This part joins a landing leg to the underside of a spraying drone's 3 mm nylon floor; 40,000 are needed a year. A skid's one bent aluminium tube, 22 mm across with a 1.5 mm wall, forms two legs that spread 27 degrees apart. Each leg's axis leans 16.3 degrees outward from vertical; from the point where that axis meets the floor's underside, the tube's end is 8 mm down the axis and a 4.2 mm cross hole, square to the plane of the lean, is 34 mm down, while the floor has 4.5 mm holes 2 mm inward and 22 mm to either side, and one 23 mm inward. A hard landing of the 47.5 kg machine at 2 g on two of its four legs sends about 470 N up the tube, outdoors and in the wet, and a bent leg must be replaceable.

A leg that leans on a level floor needs a flange and a socket at 16.3 degrees to each other. Moulded in PA6-GF30 along the bore, both come out of one simple tool. The bolt holes cross that direction at an angle, so they are drilled afterwards.

The tube sits 42 mm deep, in a socket 50 mm long and about 30 mm across. The bore starts at 22.06 mm and opens by half a degree toward its mouth, so that the core draws out. At the top a step to 20 mm stops the tube's end. The 470 N of a hard landing bears on that ring with 470 / 66 = 7 MPa, so the cross bolt needn't carry it. The bolt only keeps the leg from dropping out, and lets a bent one be changed. As a skid's two legs point different ways, its tube can't be drawn straight out of both sockets: they are unbolted from the floor first, and then pulled off its ends.

The flange is 4 mm thick, with a round lug of 15 mm at each of its three bolts to spread their load on the thin floor.

CAD program (build123d, mm):

```python
"""Leg socket. The origin is where the leg's axis meets the floor's underside; z points up that axis, so that the floor leans here, and -x points inward."""

import math
from build123d import *

Y = Vector(0, 1, 0)
Z = Vector(0, 0, 1)
CLEAR = {2: 2.4, 3: 3.4, 4: 4.5, 5: 5.5}  # clearance drills
FLOOR_Z = 452
LEG_D = 22
LEG_SEAT = 8
LEG_BOLT = 34
SOCKET_LENGTH = 50
SKID_X, SKID_Y, SKID_Z, LEG_TOP = 229, 290, 19, (160, 184)  # the leg's axis runs from LEG_TOP, at the floor's underside, down to the skid's corner
SOCKET_BOLTS = [(-2, 22), (-2, -22), (-23, 0)]
CLAMP_EAR = 4


def tan(degrees):
    return math.tan(math.radians(degrees))


def bearing(x, y):
    return math.degrees(math.atan2(y, x))


def spot(place, x=0, y=0, z=0):
    return (place * Pos(x, y, z)).position


def facing(point, direction):
    return Location(Plane(point, z_dir=direction))


def on(places, *steps):
    """Every step taken from every place."""
    return [place * step for place in places for step in steps]


def upright(points, z):
    return [Pos(x, y, z) for x, y in points]


SPREAD = Vector(SKID_X, SKID_Y) - Vector(LEG_TOP)
SPLAY = bearing(FLOOR_Z - SKID_Z, SPREAD.length)
CUT = Mode.SUBTRACT
STANDING = (Align.CENTER, Align.CENTER, Align.MIN)


def boss(points, d, h, along=Z, taper=0, mode=Mode.ADD):
    """A round boss at each point, d across at its foot."""
    with Locations(*(facing(point, along) for point in points)):
        if taper:
            Cone(d / 2, d / 2 - h * tan(taper), h, align=STANDING, mode=mode)
        else:
            Cylinder(d / 2, h, align=STANDING, mode=mode)


def bore(points, d, depth, along=Z, taper=0):
    boss(points, d, depth, along, taper, CUT)


def through(places, d, length):
    """A hole along z of each place, to both sides of it."""
    with Locations(*places):
        Cylinder(d / 2, length, mode=CUT)


def gate_flat(point, outward, lean=0.6):
    """A small flat on a round rim, where the gate is trimmed flush"""
    split(bisect_by=Plane(point, z_dir=outward + Z * tan(lean)), keep=Keep.BOTTOM)


moulded = False
d = LEG_D
length = SOCKET_LENGTH
seat = LEG_SEAT
lean = SPLAY
bolts = SOCKET_BOLTS
cross_bolt = LEG_BOLT
moulded = moulded

flange = Rot(0, lean, 0)
with BuildPart() as piece:
    boss([(0, 0, 10)], d + 8, length + 10, -Z, 0.7)
    with BuildPart():
        boss([(0, 0, 12)], d + 17, 30, -Z, 1)
        boss([spot(flange, x, y) + Z * 6 for x, y in bolts], 15, 16, -Z, 1)
        split(bisect_by=Plane(flange).offset(-CLAMP_EAR))
    split(bisect_by=Plane(flange), keep=Keep.BOTTOM)
    gate_flat(spot(flange, bolts[0][0], bolts[0][1] + 7.25), Y, -0.6)
    bore([(0, 0, -seat)], d + 0.06, length, -Z, -0.5)
    bore([(0, 0, -seat)], d - 2, 20, Z, -1)
    if not moulded:
        through(on([flange], *upright(bolts, 0)), CLEAR[4], 12)
        if cross_bolt:
            through([facing((0, 0, -cross_bolt), Y)], 4.2, 40)

result = piece.part
```
